A 4 kg touch screen hangs on the chest of a rental robot, and staff must be able to take it off with its mount from the sides. Taken from the centre of the screen's back, the screen offers four M4 threads on a 100 mm square (VESA 100), with its power and data sockets in the middle; the robot offers two upright flanks, 120 mm apart over their outsides, each with two M5 threads 22 mm behind the screen's back and 40 mm above and below centre. The screen leans back 20 degrees, and a visitor resting 150 N on its lower edge loads the mount with 12 N m; 150 mounts are needed yearly, for indoor use.

The mount has to turn a pattern on the screen's back into screws that are reached from the sides. A U of 2 mm mild steel does that with two bends.

Its web is 124 mm high and lies on the screen, with four 4.5 mm holes on the VESA square. A 60 mm hole in the middle leaves room for both plugs. The legs reach 34 mm back and stand 0.5 mm a side off the flanks, and each has two 5.5 mm holes. Undoing four screws frees the screen.

That gap is sized for folded sheet that is painted on both parts. Paint of 0.07 mm a face takes 0.14 mm of it, or 0.28 mm over both sides together, and mount and flanks can each be 0.3 mm out in width. That makes 0.88 mm, and the inside width of 121 mm gives 1 mm. With 0.2 mm a side, paint would leave only 0.12 mm for the 0.6 mm of folding tolerance, and some mounts wouldn't slip on. The side screws draw the legs in.

The legs stand upright and fore and aft, so a lean on the screen loads them in their own plane, where thin sheet is stiff. The web bends only between the M4 screws and the legs, 11.5 mm apart: 12 N m over the 100 mm square is 60 N a screw, or 690 N mm. On 25 mm of web that is 41 MPa.

The model, in CadQuery:

```python
"""Screen bracket, VESA 100. The origin is at the centre of the screen's glass, 30 in front of its back; +y points back and +z up the screen."""

import cadquery as cq

SIDE_GAP = 0.5  # between each leg and its flank, for paint and folding tolerance
SCREEN_HUMP = (340, 220, 30)
SHEET = 2
LEAD_HOLE = 30
VESA = 100
ARM_HALF = 60
TILT_BOLT = (22, 40)
BRACKET_LEG = 34
CLEAR = {2: 2.4, 3: 3.4, 3.5: 3.8, 4: 4.5, 5: 5.5, 6: 6.6, 8: 9}
SIDES = (1, -1)

SCREEN_BACK = SCREEN_HUMP[2]
TILT_HOLES = [(SCREEN_BACK + TILT_BOLT[0], s * TILT_BOLT[1]) for s in SIDES]

inside = 2 * (ARM_HALF + SIDE_GAP)
height = VESA + 24

# The inside bend radius is the sheet's thickness.
hollow = (
    cq.Workplane("XY", origin=(0, SCREEN_BACK + SHEET, 0))
    .box(inside, BRACKET_LEG, height, centered=(True, False, True))
    .edges("|Z and <Y")
    .fillet(SHEET)
)
bracket = (
    cq.Workplane("XY", origin=(0, SCREEN_BACK, 0))
    .box(inside + 2 * SHEET, BRACKET_LEG, height, centered=(True, False, True))
    .edges("|Z and <Y")
    .fillet(2 * SHEET)
    .cut(hollow)
    .edges("|X and >Y")
    .fillet(8)
)

# Screen bolts and lead hole, through the back
back_holes = (
    cq.Workplane("XZ")
    .rarray(VESA, VESA, 2, 2)
    .circle(CLEAR[4] / 2)
    .extrude(-(SCREEN_BACK + BRACKET_LEG))
)
lead_hole = cq.Workplane("XZ").circle(LEAD_HOLE).extrude(-(SCREEN_BACK + BRACKET_LEG))

# Tilt bolts, through both legs
tilt_holes = (
    cq.Workplane("YZ")
    .pushPoints(TILT_HOLES)
    .circle(CLEAR[5] / 2)
    .extrude(inside / 2 + 2 * SHEET, both=True)
)

result = bracket.cut(back_holes).cut(lead_hole).cut(tilt_holes)
```
